Design the end cap of a small outrunner motor's bell. It joins shaft, rotor ring and two folding propeller blades, and spins at up to 13,000 rpm.

Heights are from the motor's mounting face. The steel ring has a 17.3 mm bore from 10 mm to its end at 12 mm, and is bonded on. The shaft is 2.02 mm across where it is pressed in, and ends at 12 mm. The upper bearing's top is at 9.5 mm; the cap should rest on its inner ring (2.9 mm outside) and not touch the outer one (3.0 mm inside). The windings reach 9.65 mm.

Each blade turns on an M1.6 shoulder screw, 5.0 mm from the axis. The 3.2 mm shoulder sits on the cap's top with 350 N of preload, and the thread reaches from 0.35 to 2.0 mm below that. A blade pulls outward with 50 N; the motor gives 14 N mm. Cooling air has to pass. Four million a year.

The blades' pull goes from screw to screw across the cap, so two broad spokes lie on that line. Each is 4.2 mm wide at the top, which seats the 3.2 mm shoulder fully and leaves 1.3 mm beside the thread. Two spokes of 1.5 mm cross them, and the four windows between let air through.

Die-cast aluminium A380 suits this shape and the number. The windows taper by 3 degrees to leave the die. The shaft's hole is then reamed and the screw holes are tapped, in one jig so that the blades sit evenly about the axis.

The plate is 2 mm thick, as deep as the thread reaches. A preload of 350 N over π x 1.6 x 1.65 mm is 42 MPa. Its underside clears the windings by 0.35 mm.

A small cone in the middle goes down to 9.5 mm and ends at 2.8 mm across, so it meets only the bearing's inner ring. The edge leaves 0.02 to 0.05 mm for adhesive. Each broad spoke also has a 1 mm hole.

CAD program (OpenSCAD, mm):

```openscad
// Bell cap. Two broad spokes carry the blades; four windows let air through.

$fn = 96;

MOTOR_THREAD = 1.6;
BELL_Z1 = 12.0;
BLADE_PITCH_R = 5.0;
SPOKE_HOLE_R = 7.3;
SPOKE_HOLE_D = 1.0;
BEARING_BORE = 2.0;
BASE_TOP = 9.5;
RING_BORE = 17.3;
CAP_Z = 10.0;
eps = 0.1;

// Corners of one window: [x, y, radius], counterclockwise
window = [[2.5, 2.1, 0.9], [6.3, 2.1, 0.9], [5.6, 4.9, 3], [3.3, 6.6, 2], [0.75, 7.3, 0.9], [0.75, 2.9, 0.9]];
window_draft = 3;
arc_steps = 16;

function spot(points, k) =
    let (p = points[(k + len(points)) % len(points)]) [p[0], p[1]];

// Unit normal to the left of the line from a to b
function normal(a, b) = [a[1] - b[1], b[0] - a[0]] / norm(b - a);

// The outline through [x, y, radius] corners at height z, moved inward
function outline(points, z, rounding = 1, inset = 0) = [
    for (k = [0 : len(points) - 1])
        let (
            p = spot(points, k),
            a = normal(spot(points, k - 1), p),
            b = normal(p, spot(points, k + 1)),
            r = points[k][2] * rounding,
            centre = p + (a + b) * r / (1 + a * b),
            start = atan2(-a[1], -a[0]),
            turn = acos(a * b)
        )
        for (i = [0 : arc_steps])
            let (
                angle = start + turn * i / arc_steps,
                q = centre + (r - inset) * [cos(angle), sin(angle)]
            )
            [q[0], q[1], z]
];

// A rounded outline at z1, narrowing by the draft down to z0
module drafted_prism(points, z0, z1, draft, rounding = 1) {
    bottom = outline(points, z0, rounding, (z1 - z0) * tan(draft));
    top = outline(points, z1, rounding);
    n = len(top);
    polyhedron(
        points = concat(bottom, top),
        faces = concat(
            [[for (i = [0 : n - 1]) i]],
            [[for (i = [0 : n - 1]) 2 * n - 1 - i]],
            [for (i = [0 : n - 1]) let (j = (i + 1) % n) [i, i + n, j + n, j]]
        )
    );
}

module hole(x, d) {
    translate([x, 0, BASE_TOP - eps])
        cylinder(d = d, h = BELL_Z1 - BASE_TOP + 2 * eps);
}

difference() {
    rotate_extrude()
        polygon([
            [0, BASE_TOP],
            [1.4, BASE_TOP],
            [2.1, CAP_Z],
            [RING_BORE / 2 - 0.05, CAP_Z],
            [RING_BORE / 2 - 0.02, BELL_Z1],
            [0, BELL_Z1]
        ]);

    for (u = [0, 1], v = [0, 1])
        mirror([u, 0, 0])
            mirror([0, v, 0])
                drafted_prism(window, CAP_Z - eps, BELL_Z1 + eps, window_draft, 0.6);

    hole(0, BEARING_BORE);
    for (side = [-1, 1]) {
        hole(side * BLADE_PITCH_R, MOTOR_THREAD);
        hole(side * SPOKE_HOLE_R, SPOKE_HOLE_D);
    }
}
```
